A robot's waist must turn 180° either way and only then be stopped. A finger under the turning part meets this lever on the fixed base, swings it aside, and at the end of travel drives it into a buffer.

Datum: the lever's pivot, on the base's flat face. The waist axis is 320 mm away.

- Pivot: a steel pin, 24.94 mm, with 32.3 mm up to its retaining ring.
- Finger: 52 mm long radially and 26 wide, passing between radii 194 and 246 mm from the waist axis. Its end is 6 mm above the face; the turning part's underside is at 36 mm.
- The lever swings 22° freely to each side. There it meets a 28 mm round buffer, centred 18 mm above the face and 72 mm from the pivot.
- A buffer resists with 80 kN over 30 mm. The finger mustn't slip past the lever meanwhile.
- Dust, 5 to 45 °C; 300 a year.

The lever is a beam pushed near its end by the finger and held by the buffer. Late in the crush the finger bears about 100 mm from the pivot, where 58 kN balance the buffer's 80 kN at 72 mm. Over the buffer that bends the lever with 58 kN × 28 mm = 1.6 kN m. The section at that point is 27.5 mm wide and 32 high, so the stress is about 400 MPa. Normalised carbon steel would bend; quenched and tempered 42CrMo4 holds.

The 32 mm height laps the finger by 26 mm, covers the buffer's whole rim and still fits under the retaining ring.

From a hub of 20 mm radius the lever tapers toward the tip, then flares to a tail 44 mm wide. The flare keeps the finger from slipping off as the buffer crumples. Radii of 20 mm ease the waist where the two shapes meet.

The outline is one prism, milled from flat bar, with a 25 mm bore that turns on the pin with 0.06 mm of play.

CAD program (FreeCAD, mm):

```python
"""Stop lever. The finger under the turning part swings it aside, so that the waist passes 180 degrees either way before it is stopped."""

import math
import FreeCAD as App
import Part
from FreeCAD import Vector

LEVER_L, LEVER_NOSE, LEVER_HUB = 114, 10, 20
LEVER_TAIL, LEVER_WAIST_R = [(-118, 16, 6), (-118, -16, 6), (-72, 0, 6)], 20
LEVER_H = 32
LEVER_PIVOT = 25


def on(circle, way):
    """The point of a circle (x, y, r) in the direction way."""
    x, y, r = circle
    return Vector(x + r * math.cos(way), y + r * math.sin(way), 0)


def lever_outline():
    corner, tip = LEVER_TAIL[0], LEVER_TAIL[2]
    hub = (0, 0, LEVER_HUB)

    # directions square to the upper flanks of the tail and of the arm
    tail = math.atan2(tip[0] - corner[0], corner[1] - tip[1])
    arm = math.acos((LEVER_NOSE - LEVER_HUB) / LEVER_L)

    # the waist's centre lies LEVER_WAIST_R outside both flanks
    p = tip[0] * math.cos(tail) + tip[1] * math.sin(tail) + tip[2] + LEVER_WAIST_R
    q = LEVER_HUB + LEVER_WAIST_R
    waist = (
        (p * math.sin(arm) - q * math.sin(tail)) / math.sin(arm - tail),
        (q * math.cos(tail) - p * math.cos(arm)) / math.sin(arm - tail),
        LEVER_WAIST_R,
    )

    back = on(corner, math.pi)
    corner_end = on(corner, tail)
    waist_start = on(waist, tail + math.pi)
    waist_mid = on(waist, (tail + arm) / 2 + math.pi)
    waist_end = on(waist, arm + math.pi)
    hub_start = on(hub, arm)

    upper = [
        Part.Arc(back, on(corner, (math.pi + tail) / 2), corner_end).toShape(),
        Part.LineSegment(corner_end, waist_start).toShape(),
        Part.Arc(waist_start, waist_mid, waist_end).toShape(),
        Part.LineSegment(waist_end, hub_start).toShape(),
    ]
    hub_arc = Part.Arc(hub_start, on(hub, 0), on(hub, -arm)).toShape()
    lower = [e.mirror(Vector(0, 0, 0), Vector(0, 1, 0)) for e in reversed(upper)]
    back_line = Part.LineSegment(Vector(back.x, -back.y, 0), back).toShape()
    return Part.Wire(upper + [hub_arc] + lower + [back_line])


lever = Part.Face(lever_outline()).extrude(Vector(0, 0, LEVER_H))
result = lever.cut(Part.makeCylinder(LEVER_PIVOT / 2, LEVER_H))
Part.show(result)
```
